Under the thin glove of an artificial left hand lies a soft body that gives the palm its shape and the digits their pads. From the rear face of the hand's base, x forward, y to the back, z to the thumb side: the base is 41.5 mm across, and a steel ring of 45 mm bore, 5 mm long, grips the soft body there. Metal cores fill index finger, middle finger and thumb, and 3 mm wires the other two.

Fingers and thumb open 39 degrees each, and this body may add only about 10 N to the cord's pull. With the glove off, tools must reach from the thumb side a spindle at (28.5, 2), a screw 8 mm from it at 180 to 270 degrees, and an adjuster at (55.3, -5.8) that takes a box spanner 12 mm outside. A 6 mm cord ferrule leaves the palm side, screwed into an 8 mm guide that leads the cord to a pulley on the spindle. 200 a year.

The body must be soft where it grips and thin where it moves, so it is moulded in silicone over a core and peeled off. Round the mechanism it is a 2 mm wall, except at the cord's guide. Toward the fingertips it is solid round the cores and wires, whose pockets have only 0.05 mm of room, so the pads do not slide on them.

The web between thumb and fingers would resist opening most. A slit 3 mm wide runs through it from the thumb side and ends round, so that it does not tear on. The added pull is estimated at 7 N and has to be tested.

The neck is 45.4 mm outside, 0.4 mm more than the ring's bore, so the ring squeezes it onto the base. Openings of 12 and 5 mm, and a curved slot 5 mm wide, admit the tools. The ferrule's hole is 5.6 mm and closes round it. Bosses and a fin on the core form these openings.

Beside the ferrule's hole the pocket for the guide would leave only about 0.3 mm of wall under an even outside, which may tear as the body is peeled off. So the body is up to 0.7 mm thicker on the outside there, which leaves 1 mm; the glove stretches over that.

The model, in CadQuery:

```python
"""Inner hand. The soft cover of the whole mechanism, with the pads of all five digits. It is built square to the plane of the pinch.

The sizes below count x from 6.5 mm behind the rear face of the hand's base. The finished solid has its origin on the fingers' pivot,
at (60.5, 10) from that face, and its x axis leans 40 degrees from forward toward the palm."""

import math
import cadquery as cq

RING_D = 50
BOND_GAP = 0.1
SOFT_SQUEEZE = 0.2  # of silicone, by what clamps it or passes through it
PLATE_FRONT = 6.5
RETAINER_ID = 45
RETAINER_L = 5
SPINDLE, KNUCKLE, THUMB_PIVOT = (35, 2), (67, 10), (53, -14)
SHEET = 2.5
CHEEK = 17.5
CORD_R = 15
CORD_Z = -6.5
CROSS_R = 12
CROSS_THUMB_ANGLE = 43
SPACER_SCREW_R = 8
SETTINGS = [(225, 0), (180, 30), (270, -30)]  # first figures: the angles at which the screw may stand round the spindle; the second are not needed here
BAR = (77, 10.5)
INDEX_BONE = [(*BAR, 24, 4.2, 3.8), (90, 5.7, 26.7, 4, 3.6), (102, 0.6, 26.8, 3.2, 3.4), (110.7, -7.8, 25.9, 2.7, 3.2), (114.3, -19.5, 25, 2.4, 3), (115.8, -31.5, 24, 1.8, 2.4)]
MIDDLE_BONE = [(*BAR, 9.5, 4.2, 4), (90, 7.3, 9.5, 4.2, 3.8), (103, 3, 9.5, 3.8, 3.5), (113, -6, 9.5, 3, 3.2), (116.3, -19, 9.7, 2.6, 3), (118.3, -32.5, 10.2, 1.9, 2.4)]
THUMB_BONE = [(*THUMB_PIVOT, 8, 4.8, 5.3), (63.5, -21.5, 12, 4.5, 5.3), (74.5, -29.5, 16, 4, 5), (86, -35.3, 18.3, 3.6, 5), (98, -39, 19.3, 3.5, 4.8), (110, -42, 20, 2, 3)]
BONE_TIP_R, POCKET_GAP = 1.2, 0.05
WIRE_D = 3
WIRE_BEND_R = 12
RING_WIRE, RING_WIRE_Z = [(72.5, 10), (110, 4), (121, -10), (123, -20)], -7.5
LITTLE_WIRE, LITTLE_WIRE_Z = [(72.5, 10.5), (105, 3), (112, -9.5)], -23.5
CORD_HEADING = 28  # from the guide to the pulley
GUIDE_MOUTH, GUIDE_TIP, GUIDE_D = 21, 13.5, 8  # back along the cord from the pulley
GUIDE_WALL = 1  # the least wall over the guide's pocket, so that it does not tear as the body is peeled off
FERRULE_D = 6
FERRULE_L = 7
CUFF_R, CUFF_X = 25, (2.5, 8, 14)
PALM = [(24, 0, 27, -27.5, -27.5, -27.5, 27.5, 2.2), (38.5, 1, 28, -30.5, -28, -30, 31.5, 2.6), (54, 5, 29.5, -33.5, -28, -33.5, 35, 2.9), (69, 12.5, 28.5, -35.5, -17, -35, 36, 3.3)]
RAILS = [30, 52, 66, 86, 99, 120, 134, 160, 194, 216, 230, 249, 260, 268, 277, 286, 295, 305, 318, 336, 354, 10]  # round the palm, from the thumb side
INDEX = [(82, 7, 27, 13, 8.5), (95, 2.5, 27.5, 8, 8), (103, -0.5, 27, 8, 7.5), (111, -6, 26, 6, 7), (115, -19.5, 25, 6, 6.5), (114.5, -29.5, 24, 6, 6.5), (117.5, -37.5, 23.5, 3.5, 5)]
MIDDLE = [(87.5, 8, 9.5, 12.5, 8), (97, 4, 9.5, 9.5, 8), (107.5, 1.5, 9.5, 7.5, 7.5), (114, -5, 9.5, 7, 7.5), (115.5, -18, 9.5, 6.5, 7), (118.5, -29, 10, 6.5, 7), (117, -38.5, 10.5, 4.5, 5)]
RING = [(86.5, 8.5, -8, 12, 7.5), (97, 6.5, -7.5, 8.5, 7.5), (107, 4.5, -7.5, 7, 7), (113.5, 0.5, -7.5, 6.5, 7), (121, -10.5, -7.5, 6.5, 6.5), (123, -18, -7.5, 6, 6.5), (124, -26.5, -7.5, 4.5, 5)]
LITTLE = [(84, 9.5, -24.5, 10, 7.5), (91, 7.5, -24, 7.5, 7), (99, 4.5, -23.5, 7, 7), (106, 1, -23.5, 6.5, 6.5), (109.5, -5, -23.5, 6.5, 6.5), (112, -9, -23.5, 6, 6), (116, -15, -23.5, 4.5, 4.5)]
THUMB = [(73, -30, 17.5, 9.5, 13.5), (82.5, -34, 18, 7.5, 10.5), (95, -37.5, 19, 8, 10), (102.5, -38, 19.5, 9.5, 9.5), (111.5, -42, 20, 6, 8.5), (115, -42.5, 20, 4.5, 5.5)]
THUMB_WEB = [(68, -9, 33.5), (65, -8.5, 22.5), (71.5, -12, 13.5), (74.5, -14, 2)]
GLOVE_WALL = 1.3
GLOVE_GAP = 0.05
CLEFT_FILL = 1.6  # between the fingers this body's faces are drawn back toward the wrist, so that the glove over it keeps its wall
PINCH_ANGLE = -40
COVER_WALL, COVER_NECK_WALL, COVER_HOLLOW = 2, 3, 88  # beyond this x the inner hand's digits are solid round their bones
SPANNER_HOLE_D, DRIVER_HOLE_D = 12, 5  # over the adjuster, and over the spindle and its screw
SLIT_W, SLIT_L, SLIT_END = 3, 20, -10  # the inner hand is slit through the thumb's web, so that only the glove stretches there


def polar(centre, radius, angle):
    return centre[0] + radius * math.cos(math.radians(angle)), centre[1] + radius * math.sin(math.radians(angle))


def heading(a, b):
    return math.degrees(math.atan2(b[1] - a[1], b[0] - a[0]))


def on_cord(back):
    """A point of the cord's straight run, so far back from where it meets the pulley."""
    return cq.Vector(*polar(polar(SPINDLE, CORD_R, CORD_HEADING - 90), -back, CORD_HEADING), CORD_Z)


def along_cord(back):
    """A plane across the cord's straight run, with z outward."""
    return cq.Plane(on_cord(back), cq.Vector(0, 0, 1), on_cord(1) - on_cord(0))


CHEEK_OUT = CHEEK + SHEET
CROSS_THUMB = polar(THUMB_PIVOT, CROSS_R, CROSS_THUMB_ANGLE)


def oval(wide, high):
    """An ellipse whose seam lies below, whichever way it is longer."""
    turns = [polar((0, 0), 1, angle) for angle in range(-90, 270, 20)]
    return cq.Wire.assembleEdges([cq.Edge.makeSpline([cq.Vector(wide * c, high * s, 0) for c, s in turns], periodic=True)])


def palm_section(row, share):
    """Points round the palm. With share they crowd from even steps toward the rails that lead into the digits."""
    x, lag, back, ball, heel, low, high, n = row
    points = []
    for k, rail in enumerate(RAILS):
        even = RAILS[0] + 360 * k / len(RAILS)
        c, s = polar((0, 0), 1, even + share * ((rail - even + 180) % 360 - 180))
        c, s = (v / (abs(c) ** n + abs(s) ** n) ** (1 / n) for v in (c, s))
        t = min(max((c + 0.55) / 0.9, 0), 1)
        thumbward = t * t * (3 - 2 * t)
        front = heel + (ball - heel) * thumbward
        points.append(cq.Vector(x - lag * thumbward * (1 - s) / 2, (back + front + s * (back - front)) / 2, (high + low + c * (high - low)) / 2))
    return points


def digit_planes(rows):
    """A plane across the digit at each row: x toward a finger's back or the thumb's pad, y along the knuckle's axis."""
    angles = [heading(rows[max(k - 1, 0)], rows[min(k + 1, len(rows) - 1)]) for k in range(len(rows))]
    return [cq.Plane(cq.Vector(*row[:3]), cq.Vector(*polar((0, 0), 1, a + 90), 0), cq.Vector(*polar((0, 0), 1, a), 0)) for row, a in zip(rows, angles)]


def hand_net():
    """Control points, the four-sided meshes between them, the rings of the digits beyond their roots, and the meshes of the clefts."""
    points, meshes, clefts = [], [], []

    def ring(section):
        points.extend(section)
        return list(range(len(points) - len(section), len(points)))

    def strip(a, b):
        meshes.extend((a[k], b[k], b[k + 1], a[k + 1]) for k in range(len(a) - 1))

    def tube(rings):
        for a, b in zip(rings, rings[1:]):
            strip(a + a[:1], b + b[:1])

    def digit(rows, sides, swell):
        spots = [polar((0, 0), swell, 90 - 360 * (k + 0.5) / sides) for k in range(sides)]
        rings = [ring([plane.toWorldCoords((u * row[3], v * row[4], 0)) for u, v in spots]) for row, plane in zip(rows, digit_planes(rows))]
        tube(rings)
        strip(rings[-1][:sides // 2], rings[-1][:sides // 2 - 1:-1])
        return rings

    r = CUFF_R * 3 / (2 + math.cos(2 * math.pi / len(RAILS)))
    palm = [ring(palm_section((x, 0, r, -r, -r, -r, r, 2), 0)) for x in CUFF_X]
    palm += [ring(palm_section(row, (k + 1) / len(PALM))) for k, row in enumerate(PALM)]
    fingers = [digit(rows, 4, 1.5) for rows in (INDEX, MIDDLE, RING, LITTLE)]
    (thumb, *thumb_rings), web = digit(THUMB, 8, 1.11), ring([cq.Vector(*p) for p in THUMB_WEB])
    backs, pads = [v for f in fingers for v in f[0][:2]], [v for f in fingers for v in f[0][:1:-1]]
    for k in (1, 3, 5):  # the clefts between the fingers
        strip(backs[k:k + 2], pads[k:k + 2])
        clefts.append(meshes[-1])
    strip(pads[:4], web)
    strip(web, thumb[:4])
    tube(palm + [backs + pads[:2:-1] + [web[3]] + thumb[3:] + [thumb[0], web[0], pads[0]]])
    return points, meshes, [section for finger in fingers for section in finger[2:]] + thumb_rings[1:], clefts


POINTS, MESHES, DIGIT_RINGS, CLEFTS = hand_net()


def smoothed(points, fill=0):
    """The Bezier net of each mesh, and the skin's point and outward normal at each control point. fill deepens the clefts."""
    count = [sum(v in mesh for mesh in MESHES) for v in range(len(points))]
    corners = [mesh[k:] + mesh[:k] for mesh in MESHES for k in range(4)]
    inner = {(v, a): (points[v] * n + (points[a] + points[b]) * 2 + points[o]) / (n + 5) for v, a, o, b in corners for n in [4 if count[v] == 2 else count[v]]}
    for cleft in CLEFTS:
        for side in zip(cleft, cleft[1:] + cleft[:1]):
            inner[side] = inner[side] - cq.Vector(fill, 0, 0)
    edge, fans, normals = {}, [[] for _ in points], [cq.Vector(0, 0, 0) for _ in points]
    for v, a, _, b in corners:
        for w in (a, b):
            if (v, w) not in inner or (w, v) not in inner:  # on the cuff's open edge
                edge[v, w] = (points[v] * 2 + points[w]) / 3
                fans[v].append(edge[v, w])
        if (v, b) in inner:
            edge[v, b] = (inner[v, a] + inner[v, b]) / 2
            fans[v] += [edge[v, b]] * (count[v] > 2)
    skin = [sum(fan, cq.Vector(0, 0, 0)) / len(fan) for fan in fans]
    for v, a, _, b in corners:
        normals[v] = normals[v] + (edge[v, a] - skin[v]).cross(edge[v, b] - skin[v])
    nets = [[[skin[a], edge[a, d], edge[d, a], skin[d]], [edge[a, b], inner[a, b], inner[d, a], edge[d, c]],
             [edge[b, a], inner[b, c], inner[c, d], edge[c, d]], [skin[b], edge[b, c], edge[c, b], skin[c]]] for a, b, c, d in MESHES]
    return nets, skin, [n.normalized() for n in normals]


def bezier_patch(net):
    """The bicubic face of four rows of four control points: a ruled face between the outer rows, bent to the whole net."""
    face = cq.Face.makeRuledSurface(cq.Edge.makeBezier(net[0]), cq.Edge.makeBezier(net[3]))
    surface = face._geomAdaptor()
    surface.IncreaseDegree(3, 3)
    for j, row in enumerate(net):
        for i, point in enumerate(row):
            surface.SetPole(i + 1, j + 1, point.toPnt())
    return face.trim(surface.UKnot(1), surface.UKnot(2), surface.VKnot(1), surface.VKnot(2))


def hand_form(depth, neck=0, slender=False):
    """The solid hand, drawn in by depth, and by neck more at the cuff. slender closes the digits down to their cores."""
    points = list(POINTS)
    _, skin, normals = smoothed(points)
    goal = [p - n * (depth + neck * (k < len(CUFF_X) * len(RAILS))) for k, (p, n) in enumerate(zip(skin, normals))]
    for _ in range(6):
        points = [p + want - got for p, want, got in zip(points, goal, skin)]
        skin = smoothed(points)[1]
    if slender:
        for ring in DIGIT_RINGS:
            middle = sum((points[v] for v in ring), cq.Vector(0, 0, 0)) / len(ring)
            for v in ring:
                points[v] = middle + (points[v] - middle).normalized() * WIRE_D
    patches = [bezier_patch(net) for net in smoothed(points, CLEFT_FILL)[0]]
    cuff = cq.Wire.assembleEdges([edge for patch in patches for edge in patch.Edges() if max(v.X for v in edge.Vertices()) < CUFF_X[0] + 0.01])
    shell = cq.Shell.makeShell([*patches, cq.Face.makeFromWires(cuff)])
    return cq.Workplane(obj=cq.Solid.makeSolid(shell).fix())


def rod_along(path, d):
    return cq.Workplane(cq.Plane(path.startPoint(), cq.Vector(0, 0, 1), path.tangentAt(0))).circle(d / 2).sweep(path)


def housing_hole():
    """What forms the slanted hole for the housing's ferrule in the glove and the inner hand."""
    return cq.Workplane(along_cord(GUIDE_TIP)).circle(FERRULE_D / 2 - SOFT_SQUEEZE).extrude(GUIDE_MOUTH + 2 * FERRULE_L - GUIDE_TIP)


def guide_swelling():
    """The guide's pocket, grown by its wall. Only its rounded edge stands out of the palm, beside the ferrule's hole."""
    return (
        cq.Workplane(along_cord(GUIDE_TIP))
        .circle(GUIDE_D / 2 + BOND_GAP + GUIDE_WALL)
        .extrude(GUIDE_MOUTH - GUIDE_TIP + BOND_GAP + GUIDE_WALL)
        .edges("%CIRCLE")
        .fillet(GUIDE_WALL)
    )


def inner_hand_outside():
    # the neck that the retaining ring squeezes
    neck, shoulder = RETAINER_ID / 2 + SOFT_SQUEEZE, PLATE_FRONT + RETAINER_L
    around_neck = (
        cq.Workplane("XY")
        .polyline([(0, 0), (PLATE_FRONT, 0), (PLATE_FRONT, neck), (shoulder, neck), (shoulder, RING_D), (0, RING_D)])
        .close()
        .revolve(360, (0, 0, 0), (1, 0, 0))
    )
    return hand_form(GLOVE_WALL + GLOVE_GAP).union(guide_swelling()).cut(around_neck)


def inner_hand_inside():
    """The palm's hollow, and the pockets for the guide, the bones and the wires."""
    beyond = cq.Workplane("YZ", origin=(COVER_HOLLOW, 0, 0)).rect(200, 200).extrude(100)
    guide = cq.Workplane(along_cord(GUIDE_TIP)).circle(GUIDE_D / 2 + BOND_GAP).extrude(GUIDE_MOUTH - GUIDE_TIP + BOND_GAP)
    hollow = hand_form(GLOVE_WALL + GLOVE_GAP + COVER_WALL, COVER_NECK_WALL - COVER_WALL, True).cut(beyond).union(guide)
    for rows in (INDEX_BONE, MIDDLE_BONE, THUMB_BONE):
        hollow = hollow.union(bone([(*row[:3], row[3] + POCKET_GAP, row[4] + POCKET_GAP) for row in rows]))
    for corners, z in ((RING_WIRE, RING_WIRE_Z), (LITTLE_WIRE, LITTLE_WIRE_Z)):
        hollow = hollow.union(rod_along(wire_path(corners, z), WIRE_D + 2 * POCKET_GAP))
    return hollow


def inner_hand_openings():
    """Ways for a box spanner, a screwdriver and a key, and the slit in the web."""
    start, end = min(SETTINGS)[0], max(SETTINGS)[0]
    middle, r = (start + end) / 2, DRIVER_HOLE_D / 2
    near, far = SPACER_SCREW_R - r, SPACER_SCREW_R + r
    ways = (
        cq.Workplane("XY", origin=(0, 0, CHEEK_OUT))
        .moveTo(*CROSS_THUMB)
        .circle(SPANNER_HOLE_D / 2)
        .moveTo(*SPINDLE)
        .circle(DRIVER_HOLE_D / 2)
        .moveTo(*polar(SPINDLE, near, start))
        .threePointArc(polar(SPINDLE, near, middle), polar(SPINDLE, near, end))
        .threePointArc(polar(polar(SPINDLE, SPACER_SCREW_R, end), r, end + 90), polar(SPINDLE, far, end))
        .threePointArc(polar(SPINDLE, far, middle), polar(SPINDLE, far, start))
        .threePointArc(polar(polar(SPINDLE, SPACER_SCREW_R, start), r, start - 90), polar(SPINDLE, near, start))
        .close()
        .extrude(CHEEK_OUT)
    )
    slit = (
        cq.Workplane(cq.Plane(cq.Vector(*CROSS_THUMB, 0), cq.Vector(0, 0, 1), cq.Vector(*polar((0, 0), 1, PINCH_ANGLE), 0)))
        .center(SLIT_END / 2 + CHEEK_OUT, 0)
        .slot2D(2 * CHEEK_OUT - SLIT_END, SLIT_W)
        .extrude(SLIT_L)
    )
    return ways.union(slit)


def bone(rows):
    form = cq.Solid.makeLoft([oval(*row[3:]).moved(plane.location) for row, plane in zip(rows, digit_planes(rows))])
    tip = min((face for face in form.Faces() if face.geomType() == "PLANE"), key=lambda face: face.Area())
    return cq.Workplane(obj=form).newObject(tip.Edges()).fillet(BONE_TIP_R)


def wire_path(corners, z):
    return cq.Wire.makePolygon([cq.Vector(x, y, z) for x, y in corners]).fillet(WIRE_BEND_R)


cover = (
    inner_hand_outside()
    .cut(inner_hand_inside())
    .cut(housing_hole())
    .cut(inner_hand_openings())
)

result = cover.translate((-KNUCKLE[0], -KNUCKLE[1], 0)).rotate((0, 0, 0), (0, 0, 1), -PINCH_ANGLE)
```
